This shaft drives both side chains of a chip conveyor's belt. Positions are in mm from the conveyor's middle, with the drive on the plus side.

- Bearings, bore 25: at -316 and +316. They slide on from the ends.
- Two sprockets, bore 25 H7, for 8 x 7 keys 32 long. The hubs lie from 237 to 273 on each side, with the teeth at 269.
- A torque limiter, bore 24 H7 and 60 long, starts at +350 and needs a stop there. Its key is 8 x 7 x 50. Its chain pulls up at +369.
- Both sprockets must pull in step.
- Room: to -337 on one side and +455 on the other.
- Worst case, in a jam: 150 N m, 2,250 N from the drive chain, and 3,230 N of belt pull on the plus sprocket alone, at right angles to it.
- 3.9 rpm, wet. 200 a year.

Everything slides on from the ends, so the shaft is 25 along most of its length and steps down only once, to 24 at +350. The 0.5 shoulder stops the limiter. The shaft runs from -335 to +410, 745 in all, with 1 mm chamfers to lead the bearings on.

It is C45 bright bar, turned at the ends and ground to h7. All three keyseats are 8 wide and 4 deep and lie in one line, which keeps the sprockets in step.

The worst section is the keyseat at the plus sprocket. The drive chain bends it with about 109 N m and the belt with 140, together 177. Over 1,250 mm³ that is 142 MPa. The torque adds 150,000 / 2,790 = 54 MPa of shear, so the combined stress is about 170 MPa. C45 yields at about 300 or more, and jams are rare.

The model, in CadQuery:

```python
"""Head shaft."""

import cadquery as cq

LINK_T = 2.5
LINK_INSIDE = 10
LINK_PLAY = 0.15
OVER_CHAINS = 559
CHAIN_Y = (OVER_CHAINS - LINK_INSIDE) / 2 - 2 * LINK_T - LINK_PLAY
TOOTH_W = 8
HEAD_HUB_L = 36
SHAFT, SHAFT_END, SHAFT_END_L, SHAFT_NEAR_Y = 25, 24, 60, -335
CHAMFER = 1
KEY_W = 8
KEY_H = 7
KEY_DEEP = 4
KEY_L = 32
LONG_KEY_L = 50
KEY_Y = CHAIN_Y + (TOOTH_W - HEAD_HUB_L) / 2
LIMITER_Y = 350
LIMITER_KEY_Y = LIMITER_Y + CHAMFER + LONG_KEY_L / 2


def key_seats(shaft, places):
    """Seats on +x of a shaft along z, for keys given as (middle, length)."""
    seats = cq.Workplane("YZ", origin=(shaft / 2 - KEY_DEEP, 0, 0))
    for z, length in places:
        seats = seats.moveTo(0, z).slot2D(length, KEY_W, 90)
    return seats.extrude(KEY_H)


shaft = (
    cq.Workplane("XY", origin=(0, 0, SHAFT_NEAR_Y))
    .circle(SHAFT / 2)
    .extrude(LIMITER_Y - SHAFT_NEAR_Y)
    .faces(">Z")
    .workplane()  # the limiter stops on this shoulder
    .circle(SHAFT_END / 2)
    .extrude(SHAFT_END_L)
    .faces("<Z or >Z")
    .edges()
    .chamfer(CHAMFER)
    .cut(key_seats(SHAFT, [(-KEY_Y, KEY_L), (KEY_Y, KEY_L)]))
    .cut(key_seats(SHAFT_END, [(LIMITER_KEY_Y, LONG_KEY_L)]))
)

result = shaft
```
